- Holds the sensing magnet of a wheel encoder on the wheel's axis.
- Magnet: 6 mm across and 2.5 mm thick, magnetised across its diameter. It is brittle, so it should not be pressed in.
- Seat: a blind hole, 10 JS7 and 3.3 mm deep, in the inside of a turning aluminium cover.
- A sensor board stands still 3.2 mm in front of the hole's mouth. Nothing may stand out of the mouth, and the magnet's face belongs level with it.
- The part must not bend the magnet's field.
- Speed 200 rpm, with road shocks; the cover gets to 70 °C.
- 3,000 a year.

The field rules out steel, and a small round part with two fits is quick to turn, so it is made from free-cutting brass bar, C360.

It is 3.3 mm long and fills the hole to its mouth. The outside is 10.03 mm, js7, which makes it 0.013 to 0.047 mm tight in the cover over both tolerances. A short taper at the inner end starts it straight.

The magnet lies in a pocket of 6.05 mm. The 0.05 mm of play is room for glue, so no press force reaches the brittle magnet. The pocket is 2.5 mm deep, as deep as the magnet is thick, which brings its face level with the mouth. A floor of 0.8 mm remains behind it.

The model, in OpenSCAD:

```openscad
// Magnet bush. Its inner end, at the hole's floor, is z = 0; the hole's mouth is at z = BUSH_L.

$fn = 96;
eps = 0.01;

SENSE_D = 6;
SENSE_T = 2.5;
BUSH_D = 10;
BUSH_L = 3.3;
BUSH_PRESS = 0.03;

BUSH = [
    [(BUSH_D + BUSH_PRESS) / 2 - 0.3, 0],
    [(BUSH_D + BUSH_PRESS) / 2, 0.5],
    [(BUSH_D + BUSH_PRESS) / 2, BUSH_L]
];
BUSH_BORE_D = SENSE_D + 0.05;

module bush() {
    difference() {
        rotate_extrude()
            polygon(concat([[0, 0]], BUSH, [[0, BUSH_L]]));
        translate([0, 0, BUSH_L - SENSE_T])
            cylinder(d = BUSH_BORE_D, h = SENSE_T + eps);
    }
}

bush();
```
